Between a floor robot's dust bin and its fan, a duct must turn the air from a wide slot down into the fan's round eye, 34 mm across. Taking the fan's axis and the top face of its flat cover as datum, the bin's rear face stands 54 mm ahead at mid-slot and leans back 4 degrees, with its opening, 96 x 11.5 mm, from 4 to 15.5 mm up and a foam seal in a 2 mm gap before the duct; the duct passes a gap 113 mm wide in the bin's well, and ribs overhead leave 22.5 mm of height. It bears 1.5 kPa of underpressure, must keep a 12 mm test finger from the fan when the bin is out, and is needed 100,000 times a year.

The hood is open below and stands on the fan's cover, which serves as its floor. That makes it a simple ABS moulding with 2 mm walls (1.7 mm where the sides turn inward), and it can be welded to an ABS cover without leaks. The weld is ultrasonic, and a flat foot would melt only in patches and leak. So a pointed ridge runs all round the middle of the foot, 0.4 mm high and 0.8 mm wide (0.7 mm where the wall is thinner), which melts into the joint.

In plan it is 106 mm wide at the bin and narrows along straight sides to a 23 mm radius round the fan's eye, so no dead corners remain. Without the ridge it is 21.5 mm high, which leaves 1 mm under the ribs. The front face leans 4 degrees like the bin's, to press the foam evenly.

Nine bars, 1.6 mm wide and 10 mm apart, cross the mouth. Their 8.4 mm gaps stop the test finger. About 940 mm² stays open, against 910 mm² in the fan's eye, so the bars do not become the narrowest place. The mouth faces across the mould's pull and is formed by a slide.

The model, in build123d:

```python
"""Inlet hood, placed as in the robot: the fan's axis is at x = 100, the top face of its cover at z = 49.5, and the bin lies toward -x."""

import math
from build123d import *

FAR = 400
THIN = 2.0
RIB = 1.6
DRAFT = 0.6
COVE = 1


def polar(r, degrees, about=(0, 0)):
    return (about[0] + r * math.cos(math.radians(degrees)), about[1] + r * math.sin(math.radians(degrees)))


BIN_X = (-41, 47)
BIN_TOP = 70
BIN_LEAN = 4
OUTLET_Y, OUTLET_Z = 48, (53.5, 65)
SEAL_GAP = 2
HATCH_X = (-42, 49)
FAN_X = 100
FAN_Z = 33.5
SCROLL_H = 14
HOOD_R, HOOD_Y, HOOD_TOP, HOOD_BARS = 23, 53, 71, range(-40, 41, 10)
ALONG_X = Plane.YZ  # sketches in y and z; its heights are x


def rect(x0, x1, y0, y1, r=0):
    with BuildSketch() as s:
        with Locations(((x0 + x1) / 2, (y0 + y1) / 2)):
            RectangleRounded(abs(x1 - x0), abs(y1 - y0), r) if r else Rectangle(abs(x1 - x0), abs(y1 - y0))
    return s.sketch


def rects(points, w, h, r=0):
    with BuildSketch() as s:
        with Locations(*points):
            RectangleRounded(w, h, r) if r else Rectangle(w, h)
    return s.sketch


def square(size):
    return rects([(0, 0)], size, size)


def prism(sketch, z0, z1, taper=DRAFT, on=Plane.XY):
    """The sketch extruded from height z0 to z1 of a plane, narrowing by the taper on its way."""
    solids = []
    for face in sketch.faces():
        solid = extrude(face.moved(Pos(0, 0, z0)), z1 - z0, dir=(0, 0, 1), mode=Mode.PRIVATE).solid()
        if taper:
            flanks = [f for f in solid.faces() if abs(f.normal_at().Z) < 0.5]
            solid = solid.draft(flanks, Plane.XY.offset(z0), taper if z1 > z0 else -taper)
        solids.append(solid.moved(on.location))
    return Part(solids)


def pad(sketch, z0, z1, taper=DRAFT, on=Plane.XY):
    add(prism(sketch, z0, z1, taper, on))


def pocket(sketch, z0, z1, taper=DRAFT, on=Plane.XY):
    add(prism(sketch, z0, z1, taper, on), mode=Mode.SUBTRACT)


def pierce(sketch, z0, z1, on=Plane.XY):
    pocket(sketch, z0, z1, 0, on)


def lying_at(edges, *heights):
    """Those of the edges that lie level at these heights."""
    return edges.filter_by(lambda edge: any(all(abs((edge @ t).Z - z) < 0.01 for t in (0, 0.5, 1)) for z in heights))


def bin_back(offset):
    """A plane along the bin's leaning rear wall, moved out by the offset; the wall itself lies at -0.3. Its X is y, and its Y is the height."""
    lean = math.radians(BIN_LEAN)
    return Plane((BIN_X[1] - BIN_TOP * math.tan(lean) + offset / math.cos(lean), 0, 0), (0, 1, 0), (math.cos(lean), 0, -math.sin(lean)))


def outlet(grow):
    return rect(-OUTLET_Y - grow, OUTLET_Y + grow, OUTLET_Z[0] - grow, OUTLET_Z[1] + grow, 2 + grow)


def hood_plan(inset, front):
    """From the bin's outlet to the fan's eye."""
    x, y, r = HATCH_X[1] + 5 - FAN_X, HOOD_Y - inset, HOOD_R - inset
    tangent = math.degrees(math.atan2(y, x) - math.acos(r / math.hypot(x, y)))
    with BuildSketch() as s:
        with BuildLine():
            ThreePointArc(polar(r, -tangent), (r, 0), polar(r, tangent))
            Polyline(polar(r, tangent), (x, y), (front, y), (front, -y), (x, -y), polar(r, -tangent))
        make_face()
    return s.sketch


HOOD_FOOT = FAN_Z + SCROLL_H + THIN
RIDGE_W, RIDGE_H, RIDGE_TAPER = 0.8, 0.4, 40  # the taper leaves a tip of 0.13 at most

at = Pos(FAN_X, 0)
ahead = lambda offset: prism(square(FAR), 0, -40, 0, bin_back(offset - 0.3))
with BuildPart() as p:
    pad(hood_plan(0, -60).moved(at), HOOD_FOOT, HOOD_TOP)
    chamfer(p.edges().group_by(Axis.Z)[-1], 1)
    add(ahead(SEAL_GAP), mode=Mode.SUBTRACT)
    with BuildPart(mode=Mode.SUBTRACT) as room:
        add(prism(hood_plan(THIN, -60).moved(at), HOOD_FOOT, HOOD_TOP - THIN) - ahead(SEAL_GAP + THIN))
        fillet(lying_at(room.edges(), HOOD_TOP - THIN), COVE)
    pierce(outlet(0) - rects([(y, 0) for y in HOOD_BARS], RIB, FAR), BIN_X[1] - 6, BIN_X[1] + 6, ALONG_X)  # the bars keep fingers from the impeller
    # Ridge round the middle of the foot; it reaches below the cover's face, as it melts when the two are welded
    front = (bin_back(SEAL_GAP + THIN / 2 - 0.3).location * Pos(0, HOOD_FOOT)).position.X - FAN_X
    ring = lambda grow: hood_plan(THIN / 2 - grow, front - grow).moved(at)
    pad(ring(RIDGE_W / 2) - ring(-RIDGE_W / 2), HOOD_FOOT, HOOD_FOOT - RIDGE_H, RIDGE_TAPER)

result = p.part
```
